Between a drone's lift motor and its metal seat there is a gap of 0.8 mm, which must be closed against stone dust where the motor leads cross it. Measured from the rotor axis, the seat is 33 mm across, with two flats 27.6 mm apart, and has four bosses, 5 mm across, on a 25 mm circle, which touch the motor and carry all its load; the leads come up through a 7 mm hole on the axis, pass a 7 mm slot in the seat, which runs parallel to the flats and ends 13.5 mm to one side, and enter a window in the motor's base that is 7 mm wide and ends 16.5 mm to the same side, midway between two bosses. The motor's base is flat and 40.5 mm across, may reach 80 °C, and is taken off now and then for service; 1,000 pieces are needed a year.

Only a soft sheet is needed here, because the bosses carry the load. I take 1 mm EPDM: in the 0.8 mm gap it is squeezed by a fifth, enough to stay in contact without holding the motor off its bosses. EPDM bears 80 °C and recovers when the motor is removed.

The disc is 39 mm across, which puts 3 mm of squeezed rubber outside the motor's window and stays within the motor's 40.5 mm base. A disc of 33 mm, like the seat, would end at 16.5 mm, exactly where the window does: no rubber would be squeezed beyond it, and the 0.2 mm of play at the bosses would be enough to open a gap. The disc's slot is 7 mm wide like the lead hole, but stops at 13.5 mm, which leaves a closed rubber rim of 6 mm outside the leads; its inner 3 mm lie under the window. Four holes of 5.4 mm clear the bosses by 0.2 mm all round, so that no rubber is caught on top of them.

The pad keeps the dust out only with a seat to suit, so I ask the seat's designer for two changes. The seat must grow from 33 to 39 mm across, with its flats where they are, because rubber is squeezed only where metal backs it. Its slot must also keep a floor 1 mm thick from 4.5 mm off the axis to its outer end: the motor mount below has a top only 11 mm wide, and where the slot overhangs it, dust would come up past the pad. The leads rise near the axis and pass over this floor.

The outline is flat, so it is laser-cut from sheet and needs no die.

CAD program (CadQuery, mm):

```python
"""Motor pad."""

import math
import cadquery as cq


def around(radius, *angles):
    return [(radius * math.cos(math.radians(a)), radius * math.sin(math.radians(a))) for a in angles]


LEAD_HOLE = 7
LEAD_WAY = 10
SEAT_D = 39  # the pad reaches 3 mm beyond the motor's window, as the seat must too
PAD_T = 1
MOTOR_SCREWS = around(12.5, 45, 135, 225, 315)  # the 25 mm cross of a 3510 motor
SEAT_BOSS = (5, 0.8)  # the motor is screwed down on these, and squeezes the pad by a fifth


pad = (
    cq.Workplane("XY")
    .circle(SEAT_D / 2)
    .pushPoints([(0, LEAD_WAY / 2)])
    .slot2D(LEAD_WAY + LEAD_HOLE, LEAD_HOLE, 90)
    .pushPoints(MOTOR_SCREWS)
    .circle(SEAT_BOSS[0] / 2 + 0.2)
    .extrude(PAD_T)
)

result = pad
```
